A buoy's soft masthead stands on a short rubber hose above the hatch. Design the fitting that joins hose to hatch and lets the wiring through. Fifty a year.

Datum is the hatch's upper surface. The hatch is 5 mm of rubber over a 3 mm rigid disc, both with a 21.5 mm hole. Below the disc, a nut with 21 mm of G1/2 thread pulls the fitting down, and the joint must keep water out. The hose is 19 mm outside, and its end lies 6.5 mm above the datum. A separate ABS barb, 13 mm outside, holds it and reaches 6 mm below the hose's end.

Four leads and a cord pass through within a 9.5 mm circle. They will be potted in resin inside the fitting, and the cord may pull up with 180 N. The hose bends 20 degrees any way, with about 0.3 N m. Lake water and splashes.

Everything here is round, so I turn the fitting from ABS rod; ABS also takes solvent cement, which bonds the barb.

The collar is 26 mm across and rises 9 mm. It overlaps the hatch hole all round, and its underside is set 0.8 mm below the datum, so tightening the nut squeezes the rubber into a seal. The collar has two seats. The upper, 19.1 mm across and 2.5 mm deep, supports the hose's end when it bends. The lower, 13.1 mm, takes 6 mm of barb. The wall round the hose is 3.45 mm.

The shank reaches 29 mm down: 5 of rubber, 3 of disc and 21 of nut. The thread is cut over the lowest 24 mm, so it runs out above the nut's end, and a 1.3 mm chamfer starts it.

A 10 mm bore passes the leads and holds the resin. At the thread's root, 18.6 mm across, 194 mm² remains, so the 180 N pull gives 0.9 MPa.

CAD program (CadQuery, mm):

```python
"""Stalk foot."""

import cadquery as cq

LEAD_IN = 0.5
CEMENT_PLAY = 0.1  # on the diameter of each cemented socket
HATCH_CROWN = 5
CROWN_SQUEEZE = 0.8
BACKING_T = 3
STALK_L, FERRULE_D, FERRULE_L = 103, 26, 9
HOSE_D = 19
HOSE_L = 90
HOSE_SEAT = FERRULE_L - (STALK_L - HOSE_L) / 2  # each hose end lies this deep in its collar
G_HALF_D = 20.955
G_HALF_L = 21
FOOT_SHANK = HATCH_CROWN + BACKING_T + G_HALF_L
FOOT_BORE = 10
THREAD_CHAMFER = 1.3
BARB_D = 13  # the hose is stretched over it
BARB_SOCKET = 6

ferrule = (
    cq.Workplane("XY", origin=(0, 0, -CROWN_SQUEEZE))
    .circle(FERRULE_D / 2)
    .extrude(FERRULE_L + CROWN_SQUEEZE)
)

foot = (
    cq.Workplane("XY")
    .circle(G_HALF_D / 2)
    .extrude(-FOOT_SHANK)
    .edges("<Z")
    .chamfer(THREAD_CHAMFER)
    .union(ferrule)
    .faces(">Z")
    .workplane()
    .hole(HOSE_D + CEMENT_PLAY, HOSE_SEAT)
    .faces(">Z")
    .workplane(offset=-HOSE_SEAT)
    .cskHole(BARB_D + CEMENT_PLAY, BARB_D + CEMENT_PLAY + 2 * LEAD_IN, 90, BARB_SOCKET)
    .faces(">Z")
    .workplane()
    .hole(FOOT_BORE)
)

result = foot
```
